Please design the rotating hub between a hobby servo and a robot's swinging arm. Measure z from its servo end.

The servo's disc horn is 20 mm across and 2.5 mm thick, with four M3 threads on a 14 mm circle; its outer face stands at z = 3. Two ball bearings, 25 x 32 x 4 mm, sit at z = 1 to 5 and z = 7 to 11. Their inner rings are 27.2 mm outside. The arm rests on the hub at z = 11 and must not pull out of the bearings. It has 4 mm dowel holes 9 mm and 8 mm from the axis, on opposite sides, and takes 5 mm of dowel. A wheel axle with a 6 mm socket, 6.5 mm deep, stands on the same face, and an M4 screw comes down through it.

Stall torque is 3.2 N m. The arm's load of 24 N acts at z = 44.5. We use four a year.

The outer bearing carries 24 N × 41.5 / 6 = 166 N, and each dowel 3.2 N m / 17 mm = 188 N. Together with an M4 thread that is undone for repairs, this calls for metal. The hub is turned from 6061-T6 aluminium, with the screw and dowel holes drilled on the mill, and the dowel holes then reamed to 3.98 mm.

A 25 mm journal runs through both bearings. Behind the inner one a collar of 27 mm, 1 mm thick, keeps the arm from pulling out. It stays under 27.2 mm, so it touches the inner ring only.

The horn sits in a cup 20.1 mm wide and 3 mm deep. Its four screws come from the arm side, with heads sunk 3.2 mm, so the face stays flat for the arm. The dowel holes are 6.5 mm deep, 0.02 mm under size for a press fit, and stop 1.5 mm short of the cup.

A spigot of 5.98 mm, 6 mm long, centres the axle. The M4 thread runs on through it to the cup, 14 mm in all.

CAD program (CadQuery, mm):

```python
"""Shoulder hub. A cup over the horn, which floats on its spline and passes torque only. The collar behind the inner bearing holds the arm on."""

import math
import cadquery as cq

SLIP = 0.02  # a turned axle or spigot is this much under its bore
M3_CLEAR = 3.4
SV_UP = 10
SV_EAR_T = 2.5
SV_COLLAR_H = 1.6
SV_SPLINE_H = 3.8
SV_TOP = SV_UP + SV_COLLAR_H + SV_SPLINE_H
HORN_D, HORN_T, HORN_PCD, HORN_ABOVE = 20, 2.5, 14, 1.1  # 25-tooth aluminium disc with four M3
HORN_HOLES = [(HORN_PCD / 2 * math.cos(a), HORN_PCD / 2 * math.sin(a)) for a in map(math.radians, (45, 135, 225, 315))]
B6705 = (25, 32, 4, 27.2, 29.8)
BEARING_ZS = (12.5, 18.5)  # two 6705, one each side of a shoulder in the housing; like HORN_Z and HUB_Z, measured from the outer face of the servo's ears, and the hub's own z = 0 lies at HUB_Z = 11.5
HORN_FLOAT = 0.5  # the horn stands so far off the spline's end, so that neither housing nor arm presses on the servo's shaft
HORN_Z = -SV_EAR_T + SV_TOP + HORN_FLOAT + HORN_ABOVE
HUB_CUP = HORN_T + HORN_FLOAT
HUB_Z = HORN_Z - HUB_CUP
HUB_COLLAR_D, HUB_COLLAR, HUB_FACE = 27, BEARING_ZS[0] - HUB_Z, BEARING_ZS[1] + B6705[2] - HUB_Z
HUB_SPIGOT_D, HUB_SPIGOT, HUB_CUP_D, HUB_CHAMFER = 6, 6, HORN_D + 0.1, 0.4
HUB_SCREW_BORE, HUB_SCREW_SINK = 6, 3.2
DOWELS = [(9, 0), (-8, 0)]
DOWEL_D = 4
DOWEL_DEEP = 6.5

r, c, top, spigot = B6705[0] / 2, HUB_CHAMFER, HUB_FACE + HUB_SPIGOT, (HUB_SPIGOT_D - SLIP) / 2
profile = [
    (0, HUB_CUP), (HUB_CUP_D / 2, HUB_CUP), (HUB_CUP_D / 2, c), (HUB_CUP_D / 2 + c, 0), (HUB_COLLAR_D / 2, 0), (HUB_COLLAR_D / 2, HUB_COLLAR), (r, HUB_COLLAR),
    (r, HUB_FACE - c), (r - c, HUB_FACE), (spigot, HUB_FACE), (spigot, top - c), (spigot - c, top), (0, top),
]
face = cq.Workplane("XY", origin=(0, 0, HUB_FACE))

result = (
    cq.Workplane("XZ")
    .polyline(profile)
    .close()
    .revolve(360, (0, 0), (0, 1))
    .faces(">Z")
    .workplane()
    .hole(4)
    .copyWorkplane(face)
    .pushPoints(HORN_HOLES)
    .cboreHole(M3_CLEAR, HUB_SCREW_BORE, HUB_SCREW_SINK)
    .copyWorkplane(face)
    .pushPoints(DOWELS)
    .hole(DOWEL_D - SLIP, DOWEL_DEEP)
)
```
